Design the axle that a free-running front wheel of a robot car turns on. It rotates with the wheel, in two ball bearings inside the steering knuckle.

From the inboard face of the inner bearing, going outward:
- 0 to 4 mm: bearing, 5 mm bore, inner ring 6.7 mm across
- 4 to 21: loose spacer
- 21 to 25: second bearing
- 25 to 25.5: shim
- 25.5 to 34.5: wheel hexagon, 5 mm bore, turned by a 2 x 10 mm cross pin at 26.75
- 34.5 to 37: rim
- then a 0.8 mm washer and an M4 locknut, 5 mm high

The nut is tightened to 0.6 N m, or 750 N, and must clamp the whole row. Behind the inner bearing 4 mm is free. The wheel's load is up to 95 N at 36 mm in a knock, and about 15 N in steady rolling with a full payload. Indoors, 4,000 a year.

The nut's pull needs something to react against, so the axle has a head 6.5 mm across and 2 mm thick behind the inner bearing. It bears on the inner ring alone.

The rest is turned to fit the row: 4.98 mm diameter for 31 mm, so bearings and hexagon slide on, then a short relief and an M4 thread to 43.5 mm. With the nut on, 0.7 mm of thread shows. Free-cutting steel suits a small turned part, and zinc protects it.

The weakest place is the 2 mm pin hole. In its worst position the wheel gives 95 x 9.25 = 879 N mm on 3.9 mm³, or about 225 MPa, and the clamp adds 77. The sum of roughly 300 MPa stays below the steel's yield of about 400. The relief, 3 mm across, comes out much the same.

Because the axle turns, its bending also reverses with every turn, and the edge of the hole about doubles the stress. Steady rolling gives 15 x 9.25 / 3.9 = 36 MPa, so some 70 at the edge, against a fatigue limit of about 200 for this steel.

The hole is reamed in a jig so that the pin presses in and sits square.

CAD program (OpenSCAD, mm):

```openscad
// Stub axle. From the shoulder behind the inner bearing.

$fn = 96;

TRACK = 164;
KINGPIN_Y = 53;
M4 = 4;
BREAK = 0.3;
HUB_FLOOR = -1.5;
HEX_SEAT_Y = TRACK / 2 + HUB_FLOOR;
KNUCKLE_IN = -7;
WHEEL_HEX_L = 9;
PIN_D = 2;
PIN_SLOT_DEPTH = 2.5;
PIN_PLAY = 0.25;
AXLE_D = 4.98;
AXLE_HEAD_D = 6.5;
AXLE_HEAD_L = 2;
AXLE_SEAT_L = 31;
AXLE_L = 43.5;
AXLE_RELIEF = [3, 1.5];
AXLE_Y = KINGPIN_Y + KNUCKLE_IN;
WHEEL_HEX_Y = HEX_SEAT_Y - WHEEL_HEX_L;
PIN_Y = WHEEL_HEX_Y + PIN_SLOT_DEPTH - PIN_PLAY - PIN_D / 2;  // the nut clamps hexagon, shim, inner rings and spacer against the head, and never the pin

r = AXLE_D / 2;
head = AXLE_HEAD_D / 2;
relief_d = AXLE_RELIEF[0];
relief_l = AXLE_RELIEF[1];

module axle() {
    difference() {
        rotate_extrude()
            polygon([
                [0, -AXLE_HEAD_L],
                [head, -AXLE_HEAD_L],
                [head, 0],
                [r, 0],
                [r, AXLE_SEAT_L - BREAK],
                [r - BREAK, AXLE_SEAT_L],
                [relief_d / 2, AXLE_SEAT_L],
                [relief_d / 2, AXLE_SEAT_L + relief_l],
                [M4 / 2, AXLE_SEAT_L + relief_l],
                [M4 / 2, AXLE_L - 0.5],
                [M4 / 2 - 0.5, AXLE_L],
                [0, AXLE_L]
            ]);
        translate([0, 0, PIN_Y - AXLE_Y])
            rotate([0, 90, 0])
                cylinder(d = PIN_D, h = AXLE_HEAD_D, center = true);
    }
}

axle();
```
